In a robotic pool cleaner a sealed case holds the motors. On each side a drive shaft leaves it through a housing that carries the gearmotor, an outer bearing and the shaft's seal. Distances are outward from the case's port face.
- Port: bore 48.4 mm, with a gland of 52 mm, 4.9 deep including a 1.6 mm lead-in, for an O-ring 48 × 2.5. Two holes for 3.9 mm screws, 31.5 either side of the axis.
- Gearmotor: 42 mm in diameter, face at 29, spigot 22 × 2, four M3 on a 35 mm circle, 8 mm shaft.
- Bearing 698 (8 × 19 × 6) and lip seal 8 × 19 × 7.
- A fixed bush with a 25.4 mm bore from 38 outward carries half of the 2.5 kg motor unit by this housing. A pinion in it begins at 49.
- Torque reaction up to 1.7 N m; water at 5 m depth outside.
- 60,000 a year.

Nearly everything here is round and lies on one axis, so the housing is a stepped cup, injection moulded in glass-filled polypropylene, which stays stiff and takes up little water.

The 42.6 mm bore swallows the gearbox up to an end wall at 29. Beyond it a nose of 25 mm enters the bush and ends at 46.5, clear of the pinion. The bearing goes in from inside and the seal from outside, against a shoulder 2.3 mm thick between them. Moulding cannot hold the bearing's fit, so its seat is bored afterwards to 18.98 mm.

The 48 mm body leaves the O-ring 2.0 mm of gland, a squeeze of 20%. A step behind the flange pushes the ring past the lead-in. At 5 m the water presses the housing inward with about 100 N, so two screws are enough; the torque puts 27 N on each.

The four motor screws pass the wall into the wet, and therefore have O-rings under their heads.

The model, in build123d:

```python
"""Neck: the housing round a drive shaft.

Z points outward along the shaft, and the case's port face lies at z = 86.
"""

import math
from build123d import *

SIDES = (-1, 1)
DRAFT = 0.6
WALL = 3
CLEAR_D = 4.4
PORT_D, PORT_X, NECK_D, NECK_SEAL, NECK_SCREW = 57, 86, 48, 2.5, 31.5
NECK_LEAD = 1.6
GEARBOX_X = 115
GEARBOX = (42, 36)
GEARBOX_CIRCLE = 35
SPIGOT = (22, 2)
SEAL_D, SEAL_W, BEARING_W, NOSE_D = 19, 7, 6, 25  # lip seal 8 x 19 x 7 and bearing 698
BEARING_SEAT = 18.98  # 19 N7
BEARING_X = GEARBOX_X + SPIGOT[1] + 0.2
SEAL_X = BEARING_X + BEARING_W + 2.3


def tan(angle):
    return math.tan(math.radians(angle))


def polar(radius, angle, centre=(0, 0)):
    return centre[0] + radius * math.cos(math.radians(angle)), centre[1] + radius * math.sin(math.radians(angle))


def both(points):
    """Points of the right side, and their mirror images."""
    return [(side * p[0], *p[1:]) for side in SIDES for p in points]


def on_circle(diameter, count=4, start=45):
    return [polar(diameter / 2, start + 360 * k / count) for k in range(count)]


def post(diameter, z0, z1, at=(0, 0), draft=DRAFT):
    """A boss, pin or bore that has its diameter at z0 and narrows toward z1."""
    plane, height = Plane((*at, z0), z_dir=(0, 0, z1 - z0)), abs(z1 - z0)
    if not draft:
        return Solid.make_cylinder(diameter / 2, height, plane)
    return Solid.make_cone(diameter / 2, diameter / 2 - height * tan(draft), height, plane)


def hole(diameter, z0, z1, at=(0, 0)):
    return post(diameter, z0, z1, at, 0)


bearing_seat = BEARING_SEAT

r, seat, bore = NECK_D / 2, SEAL_D / 2 - 0.03, GEARBOX[0] / 2 + 0.3
mouth, wall, nose, pilot_r = PORT_X - 8, GEARBOX_X + WALL, SEAL_X + SEAL_W, SPIGOT[0] / 2 + 0.05
race, step = bearing_seat / 2, r + 0.8 * NECK_SEAL - 0.15
with BuildPart() as cup:
    with BuildSketch(Plane.XZ):
        Polygon(
            (bore + 0.9, mouth), (r - 0.6, mouth), (r - 0.06, mouth + 1), (r, PORT_X - NECK_LEAD), (step, PORT_X - NECK_LEAD), (step, PORT_X),
            (r + 0.3, PORT_X + WALL), (r - 0.05, wall - 1), (r - 1, wall), (NOSE_D / 2 + 0.2, wall), (NOSE_D / 2, nose - 1), (NOSE_D / 2 - 0.7, nose),
            (seat + 0.4, nose), (seat, nose - 0.5), (seat, SEAL_X), (7.5, SEAL_X), (7.5, BEARING_X + BEARING_W),
            (race, BEARING_X + BEARING_W), (race, BEARING_X + 0.4), (race + 0.4, BEARING_X),
            (pilot_r, BEARING_X), (pilot_r, GEARBOX_X), (bore, GEARBOX_X), (bore + 0.4, mouth + 0.6), align=None,
        )
    revolve(axis=Axis.Z)
    with BuildSketch(Plane.XY.offset(PORT_X)):
        Circle(PORT_D / 2)
        SlotCenterToCenter(2 * NECK_SCREW, 10)
        Circle(r - 1, mode=Mode.SUBTRACT)
        with Locations(*both([(NECK_SCREW, 0)])):
            Circle(CLEAR_D / 2, mode=Mode.SUBTRACT)
    extrude(amount=WALL)
    add([hole(3.3, GEARBOX_X, wall, at) for at in on_circle(GEARBOX_CIRCLE)], mode=Mode.SUBTRACT)

result = cup.part
```
